Two shoulder blocks of a small robot have to share one axis. This part joins them and carries them on the plastic lower shell.

Origin: the robot's middle, straight below the shoulder axis; x to the tail, y across. Each block's foot is 24 long in x and covers y = 23.5 to 45.7 on its side, 11 below the axis. It has M2.5 threads at (±9, 41) and 2 mm dowels at (±9, 29), mirrored for the other block. The dowels' spacing may vary by a few tenths. The shell offers M2.5 threads at (±15.5, ±20), 14 below the axis. Its round towers at (17.5, ±41) rise past the feet and are 8.7 across at the height of these threads.

A knock on a wheel tips a block sideways with 2.3 N m. A circuit board passes 4.4 above the feet's plane from x = 13.5 on. Dry, indoors. Quantity: 1,000 a year.

The gap between feet and shell is 3 mm, and a flat plate of that thickness fills it. I take 5052 sheet, laser-cut. A laser's edge is good enough for the outline but not for locating, so the holes are machined afterwards in one set-up.

Each block's front dowel goes into a reamed hole of 2.02 mm. The rear one goes into a slot of the same width, 2.8 mm long, so the spacing can vary while the block's angle stays fixed. Screw holes are 2.7 mm and locate nothing.

The plate is 25 × 90 mm, widened to 39 mm over the middle 50 mm to reach the shell's screws. Across the dowel holes about 20 mm of width remains: 2,300 / (20 × 3² / 6) = 77 MPa, well under what this sheet bears. A slot of 14 × 26 mm opens the centre.

The shell's towers set the width of 25 mm. A plate 26 mm wide could jam on them: its edge at x = 13 would pass them by only 0.13 mm, and the screws' play of 0.1 mm and the laser's tolerance use that up. The edge at x = 12.5 leaves 0.63 mm, and the plate still carries the whole 24 mm of the feet.

CAD program (CadQuery, mm):

```python
"""Cross plate."""

import cadquery as cq

SIDES = (-1, 1)
BLOCK_W = 24
BLOCK_SCREW_X = 9
BLOCK_SCREW_Y = 41
DOWEL_D = 2
DOWEL_Y = 29
DOWEL_HOLE, DOWEL_SLOT = DOWEL_D + 0.02, 2.8  # in the cross plate each block's front dowel has a hole and its rear one a slot
PLATE_T, PLATE_L, PLATE_EARS, PLATE_SLOT = 3, 90, (39, 50), (14, 26)
PLATE_SCREWS = [(a * 15.5, b * 20) for a in SIDES for b in SIDES]
BLOCK_SCREWS = [(a * BLOCK_SCREW_X, b * BLOCK_SCREW_Y) for b in SIDES for a in SIDES]
DOWELS = [(a * BLOCK_SCREW_X, b * DOWEL_Y) for b in SIDES for a in SIDES]
DOWEL_HOLES, DOWEL_SLOTS = DOWELS[::2], DOWELS[1::2]


def plate_blank():
    ears = cq.Workplane("XY").rect(*PLATE_EARS).extrude(PLATE_T)
    window = cq.Workplane("XY").rect(*PLATE_SLOT).extrude(PLATE_T).edges("|Z").fillet(4)
    return (
        cq.Workplane("XY")
        .rect(BLOCK_W + 1, PLATE_L)  # 1 mm wider, and it could jam on the shell's towers
        .extrude(PLATE_T)
        .union(ears)
        .edges("|Z")
        .fillet(2.5)
        .cut(window)
    )


result = (
    plate_blank()
    .faces(">Z")
    .workplane(origin=(0, 0, PLATE_T))
    .pushPoints(PLATE_SCREWS + BLOCK_SCREWS)
    .hole(2 * 1.35)
    .pushPoints(DOWEL_HOLES)
    .hole(DOWEL_HOLE)
    .pushPoints(DOWEL_SLOTS)
    .slot2D(DOWEL_SLOT, DOWEL_HOLE)
    .cutThruAll()
)
```
